Housing for the left end of a robot's moving bridge, where a belt pulley and its motor must be covered. Datum: x forward from the bridge's middle, y outward from the tube ends, z up from the tubes' underside.

- Two 20 mm square tubes at x = ±65 end at y = 0. In their undersides are M3 threads at y = −41 and −57.
- An end tie joins the tubes. It fills the room from x = −55 to 55, y = −24 to 0 and z = 7 to 29.
- The pulley's axis runs along x at y = 35, z = 18. Its 42 mm motor reaches back to x = −161, and its leads need 14 mm more. The outer bearing's support ends at x = 17.
- A 10 mm wide belt enters at x = 0, between z = 2 and 33.
- The motor needs air.
- It must come off backward with belt and tubes in place.
- A hand may press down on it with 150 N.
- It is seen by an audience. 15 a year.

At 15 a year a mould doesn't pay, so it is sintered in PA12, filled, sanded and painted. The body is an oval shell, 280 mm long and up to 162 mm high, with 2.5 mm walls and a front left open for air.

The tubes' cut-outs run out forward, so the pod slides on from behind. The slot for the belt's upper strand, from z = 20 to 39, runs out forward too: closed at the front, it would hold the pod until the belt was drawn out. Under each tube lies a tab 24 mm wide and 15 mm thick, held by two M3 × 20 screws on 9 mm washers. Ribs 12 mm wide and 16 mm deep lead their load round the shell's lower half.

The tabs are the weak spot. A hand at mid-length puts 136 N on the rear one, 78 mm outside its outer screw: 10.6 N m on 770 mm³, or 14 MPa. With the hand at the pod's rear end the rear tab takes 298 N: 23.2 N m, or 30 MPa. PA12 bears about 48 MPa. A tab 8 mm thick has only 220 mm³, and would take 106 MPa there, over twice what PA12 bears.

The ribs start 62 mm from the hand. With it at the rear end they take 18.5 N m, which on the 680 mm³ of rib and wall is 27 MPa. Ribs 6 mm wide and 12 mm deep would have 210 mm³, and take 88 MPa.

CAD program (FreeCAD, mm):

```python
"""Left pod. x counts from the bridge's middle, as in the brief, but y counts from there too, and z from the floor:
the tubes end at y = 615, and their undersides lie at z = 214. The right pod is built first, at -y, and mirrored."""

import FreeCAD as App
import Part
from FreeCAD import Vector

DECK = 185
SKIN = 3
FRAME_TOP = DECK - SKIN
BLOCK_H = 13
SEAT_H = 8
LONG_RAIL_Z = FRAME_TOP + SEAT_H
SADDLE = (150, 30, 11)
SADDLE_Z = LONG_RAIL_Z + BLOCK_H
GAUGE, BRIDGE_TUBE, BRIDGE_L = 65, 20, 1230
TUBE_Z = SADDLE_Z + SADDLE[2]
CROSS_RAIL_Z = TUBE_Z + BRIDGE_TUBE
TIE_W = 24
TIE_Z = (221, 243)
TIE_Y = (BRIDGE_L - TIE_W) / 2
PLATE_Z = CROSS_RAIL_Z + BLOCK_H
POD_ROWS = [(-193, 95), (-163, 122), (-113, 148), (-43, 162), (27, 151), (87, 121)]  # x, height
POD_Y, POD_Z, POD_OVAL, POD_WALL = 652, 218, 0.8, 2.5
POD_SCREWS, POD_TAB, POD_RIB = (558, 574), 15, (12, 16)  # the screws are M3 x 20, on 9 mm washers
POD_NOTCH = (8 - GAUGE, -37)  # behind the blister the end tie's room opens through the wall, from x to x
CLEAR = {3: 3.4, 4: 4.5, 5: 5.5, 6: 6.6}


def block(x0, x1, y0, y1, z0, z1):
    return Part.makeBox(x1 - x0, y1 - y0, z1 - z0, Vector(x0, y0, z0))


def pod_body(wall):
    """The right pod's outside, or with a wall the room in it, open at the front."""
    rows = [
        (x + wall * (x == POD_ROWS[0][0]) + wall / 5 * (x == POD_ROWS[-1][0]), h / 2 - wall, h * POD_OVAL / 2 - wall) for x, h in POD_ROWS
    ]
    wires = []
    for x, high, wide in rows:
        center = Vector(x, -POD_Y, POD_Z)
        ellipse = Part.Ellipse(center + Vector(0, 0, -high), center + Vector(0, wide, 0), center)
        wires.append(Part.Wire([ellipse.toShape()]))
    return Part.makeLoft(wires, True, False, False, 8)


def pod_fairing(wall):
    """The blister over the belt's way in."""
    length = 110 - 2 * wall
    fairing = Part.makeCylinder(23 - wall, length, Vector(0, 0, -length / 2))
    fairing = fairing.makeFillet(18 - wall, [e for e in fairing.Edges if isinstance(e.Curve, Part.Circle)])
    fairing.Placement = App.Placement(Vector(12, 50 - POD_Y, 247), App.Rotation(Vector(0, 1, 0), 90))
    return fairing


def make_right_pod():
    outer, under, web = GAUGE + BRIDGE_TUBE / 2, TUBE_Z - POD_TAB, POD_RIB[0] / 2
    pod = pod_body(0).fuse(pod_fairing(0))
    pod = pod.fuse([block(x - 12, x + 12, -POD_Y + 20, 8 - POD_SCREWS[0], under, TUBE_Z) for x in (-GAUGE, GAUGE)])  # tabs under the tubes
    pod = pod.fuse([block(x - web, x + web, -POD_Y + 20, -POD_SCREWS[1] - 6, under - 14, under) for x in (-GAUGE, GAUGE)])
    pod = pod.cut([pod_body(POD_WALL), pod_fairing(POD_WALL)])
    ribs = []
    for x in (-GAUGE, GAUGE):  # ribs lead the tabs' load round the lower half
        rib = pod_body(POD_WALL / 2).common(block(x - web, x + web, -POD_Y - 90, 90 - POD_Y, 0, TUBE_Z - 2))
        ribs.append(rib.cut(pod_body(POD_WALL + POD_RIB[1])))
    pod = pod.cut(block(-outer - 5, 100, 20 - POD_Y, -500, TUBE_Z, CROSS_RAIL_Z + 1))  # the pod slides on from behind
    pod = pod.cut(block(POD_NOTCH[0], 100, 20 - POD_Y, 1 - TIE_Y + TIE_W / 2, CROSS_RAIL_Z, TIE_Z[1] + 1))
    pod = pod.cut(block(*POD_NOTCH, 20 - POD_Y, -500, CROSS_RAIL_Z, TIE_Z[1] + 1))
    pod = pod.cut(block(-8, 100, 20 - POD_Y, -500, CROSS_RAIL_Z, PLATE_Z + 6))  # the belt's upper strand stays in place
    pod = pod.cut([Part.makeCylinder(CLEAR[3] / 2, POD_TAB, Vector(x, -y, under)) for x in (-GAUGE, GAUGE) for y in POD_SCREWS])
    return pod.removeSplitter().fuse(ribs)


piece = make_right_pod()

result = piece.mirror(Vector(0, 0, 0), Vector(0, 1, 0))
Part.show(result)
```
